The first link of a prosthetic thumb needs its structural shell. Datum is the knuckle's axis; x runs along the link, height toward the back.

- A metal bracket at the knuckle, 13.2 mm wide where the shell laps it, has its front face at x = -3. Two lugs, 9.4 mm apart and 3.4 mm in radius, reach forward from it round the axis. A 3 mm pin with a 3.8 mm head goes through lugs and shell there.
- The gearmotor, 10 mm across, runs from x = -3 to 36.8 at height 12. It is screwed to the bracket, and must not carry the finger's load. Its terminals stand out 1.2 mm behind, at any angle, and two 0.6 mm leads return to the knuckle, where a groove in the bracket's +y side takes them on from height 13.5.
- The fixed base has a front face 3 mm ahead of the axis, which must stop the link at 90°. Its round head, 4.7 mm in radius and 9.2 mm wide, stands between the lugs, and holds a worm wheel 5 mm wide and 6.85 mm in radius, cut flat 2.9 mm ahead of the axis.
- The fingertip starts at x = 39.7. Its socket is 7.3 wide, 6.6 deep and from 5.5 to 17.1 high, with 2 mm cross pins at (41.9, 8.2) and (43.1, 14.7). Its ears lap back to x = 32.4, 12.2 mm apart.

Pinch load: 10.8 N at x = 70. A thin glove covers it. 25 a year.

The shell carries the thumb's bending past the motor, with very little room round it. Powder-printed PA12 gives the closed bore, lead channel and stepped knuckle in one piece.

The outside is 13 mm wide and the bore 10.4 mm, so the walls are 1.3 mm at the sides and stand 0.2 mm clear of the motor. The load goes into the bracket, over which a 16.4 mm wide flange slips. For the fingertip's ears, the shell narrows to 12 mm, with walls of 0.8 mm; it does so from x = 27.2, 5 mm before they begin.

Behind the motor is a round room, 9 mm across, so the terminals fit at any angle. A channel at 45° takes the leads back, where the square outline leaves material.

The end is a tenon, 7 mm wide and 11.4 mm high, with two 2.1 mm holes for bonded pins. The pinch bends it with 10.8 x 30.4 = 328 N mm, or 328 / (7 x 11.4² / 6) = 2.2 MPa before the holes. The underside lies 3 mm above the axis, so at 90° it lands on the base's front.

The model, in CadQuery:

```python
"""Thumb tube."""

import math
import cadquery as cq

MODULE = 0.7
WHEEL_TEETH = 17
WHEEL_W = 5
WORM_PD = 8
WORM_X = -(WORM_PD + MODULE * WHEEL_TEETH) / 2
MITRE_BACK = 4.6
MOTOR_Z = 12
MOTOR_D = 10
MOTOR_L = 39.8
WALL_BACK = WORM_X + MITRE_BACK + 0.1
WALL_T = 2.2
MOTOR_X = WALL_BACK + WALL_T
MOTOR_END = MOTOR_X + MOTOR_L
PIVOT_D = 3
PIVOT_HEAD = 3.8
PIVOT_HEAD_T = 0.6
BASE_HEAD = 4.7
LUG_R = 3.4
LUG_GAP = 9.4
REBATE = 0.4
LOWER_LIMB = (-5.6, -3.5)
UPPER_LIMB = (5.2, 7.3)
WEB_BACK = -8.3
LEAD_R = 5.6
LEAD_Y = 6.1
KNUCKLE_W, KNUCKLE_TOP, KNUCKLE_EDGE, SKIN = 16.4, 18.7, 3.5, 1.05
FLANGE_BACK = -3.4
FLANGE_FRONT = 2.4
RIM_END = 4
RIM_H = 0.6
TUBE_W, TUBE_LOW, TUBE_TOP, TUBE_EDGE, MOTOR_PLAY = 13, 3, 18.3, 5, 0.2
JOINT = (36, 5)
THUMB_KEEL = (27.5, 2.6)
PRONG_FROM = 27.2
PRONG_W = 12
TERMINAL_ROOM = (4.5, 1.6)
THUMB_PINS = [(5.9, 3.2), (7.1, 9.7)]
THUMB_END = 3.6
TENON = (10.2, 0.6, 12)
TENON_W = 7
PIN_BOND = 2.1


def polar(r, angle):
    return r * math.cos(math.radians(angle)), r * math.sin(math.radians(angle))


def block(x0, x1, y0, y1, z0, z1):
    return cq.Workplane("XY").box(x1 - x0, y1 - y0, z1 - z0, centered=False).translate((x0, y0, z0))


def disc(r, half):
    """A round along y, reaching half to each side."""
    return cq.Workplane("XZ").circle(r).extrude(half, both=True)


def lug(grow, half):
    """The bracket's side: the lug round the pivot, and the gussets that run back from it, below and above."""
    r, low, high = LUG_R + grow, LOWER_LIMB[0] - grow, UPPER_LIMB[1] + 4 * grow
    return (
        cq.Workplane("XZ")
        .moveTo(WEB_BACK, low)
        .lineTo(WALL_BACK, low)
        .lineTo(*polar(r, -70))
        .threePointArc((r, 0), polar(r, 48))
        .lineTo(MOTOR_X, high)
        .lineTo(WEB_BACK, high)
        .close()
        .extrude(half, both=True)
    )


def knuckle(x0, x1, inset, low, narrower=0):
    half, top, r = KNUCKLE_W / 2 - inset - narrower, KNUCKLE_TOP - inset, KNUCKLE_EDGE - inset
    return block(x0, x1, -half, half, low, top).edges("|X and >Z").fillet(r)


def leads_way(x, length, r0, r1, width, radius):
    """A slot beside the motor, 45 degrees up from its axis."""
    plane = cq.Plane(origin=(x, 0, MOTOR_Z), xDir=(0, 1, 1), normal=(1, 0, 0))
    return (
        cq.Workplane(plane)
        .center((r0 + r1) / 2, 0)
        .rect(r1 - r0, width)
        .extrude(length)
        .edges("|X")
        .fillet(radius)
    )


def tube_blank(keel, end):
    """The digit's bone: it seats on the bracket's wall, is pinned and bonded to the bracket, and stands clear of the motor."""
    (start, low), gap, bore = keel, LUG_GAP / 2 + 0.1, MOTOR_D / 2 + MOTOR_PLAY
    tube = block(FLANGE_FRONT, end, -TUBE_W / 2, TUBE_W / 2, TUBE_LOW, TUBE_TOP).edges("|X").fillet(TUBE_EDGE)

    # a fuller underside between the tip's ears
    keel_side = (
        cq.Workplane("XZ")
        .polyline([(start, 5.5), (start + 2.5, low), (50, low), (50, MOTOR_Z), (start, MOTOR_Z)])
        .close()
        .extrude(TUBE_W, both=True)
        .edges(cq.selectors.NearestToPointSelector((start + 2.5, 0, low)))
        .fillet(2.5)
    )
    underside = (
        block(start, end, -PRONG_W / 2, PRONG_W / 2, low, MOTOR_Z)
        .edges("|X")
        .fillet(TUBE_LOW / 2 + (low - 1) / 3)
        .intersect(keel_side)
    )
    tube = tube.union(underside)

    # room for the tip's ears
    tube = tube.cut(block(PRONG_FROM, 50, PRONG_W / 2, 10, 0, 20))
    tube = tube.cut(block(PRONG_FROM, 50, -10, -PRONG_W / 2, 0, 20))

    tube = tube.union(knuckle(FLANGE_BACK, FLANGE_FRONT, 0, 0))
    # a rim before the flange
    rim_half = TUBE_W / 2 + RIM_H
    tube = tube.union(
        block(FLANGE_FRONT, RIM_END, -rim_half, rim_half, TUBE_LOW + RIM_H, TUBE_TOP + RIM_H / 2)
        .edges("|X")
        .fillet(TUBE_EDGE)
    )
    tube = tube.union(disc(LUG_R, KNUCKLE_W / 2))

    # the flange slips over the bracket
    tube = tube.cut(knuckle(MOTOR_X - 5, MOTOR_X, SKIN, -5, REBATE))
    tube = tube.cut(lug(0.15, KNUCKLE_W / 2 - SKIN - REBATE))
    tube = tube.cut(disc(BASE_HEAD + 0.25, gap))
    tube = tube.cut(block(0, 6, -gap, gap, -5, TUBE_LOW))
    wheel_half = WHEEL_W / 2 + 0.3
    tube = tube.cut(block(-4, 4.4, -wheel_half, wheel_half, 0, MOTOR_Z))

    # the motor's bore, with the leads' way
    length = MOTOR_END + 0.35 - FLANGE_BACK
    tube = tube.cut(
        cq.Workplane("YZ", origin=(FLANGE_BACK, 0, MOTOR_Z))
        .circle(bore)
        .extrude(length)
        .union(leads_way(FLANGE_BACK, length, 0, LEAD_R + 0.45, 1.7, 0.4))
    )

    # room for the terminals, open to the leads' way
    tube = tube.cut(
        cq.Workplane("YZ", origin=(MOTOR_END, 0, MOTOR_Z))
        .circle(TERMINAL_ROOM[0])
        .extrude(TERMINAL_ROOM[1])
        .union(leads_way(MOTOR_END, TERMINAL_ROOM[1], 2.6, LEAD_R + 0.45, 2.8, 0.6))
    )

    # the leads cross to the bracket's groove
    tube = tube.cut(
        cq.Workplane("YZ", origin=(FLANGE_BACK, 0, 0))
        .polyline([(3, 13), (LEAD_Y + 0.6, 12.4), (LEAD_Y + 0.6, 15), (4.4, 17), (3, 16)])
        .close()
        .extrude(FLANGE_FRONT - 0.9 - FLANGE_BACK)
    )

    tube = tube.cut(disc(PIVOT_D / 2 + 0.05, KNUCKLE_W))
    return tube.cut(
        cq.Workplane("XZ", origin=(0, KNUCKLE_W / 2, 0)).circle(PIVOT_HEAD / 2 + 0.15).extrude(PIVOT_HEAD_T)
    )


def tenon():
    end, low, high = TENON
    x, z = JOINT
    return (
        block(x + THUMB_END, x + end, -TENON_W / 2, TENON_W / 2, z + low, z + high)
        .edges("|Y and >X")
        .fillet(2)
    )


pins = (
    cq.Workplane("XZ", origin=(JOINT[0], 0, JOINT[1]))
    .pushPoints(THUMB_PINS)
    .circle(PIN_BOND / 2)
    .extrude(TUBE_W, both=True)
)

result = tube_blank(THUMB_KEEL, JOINT[0] + THUMB_END).union(tenon()).cut(pins)
```
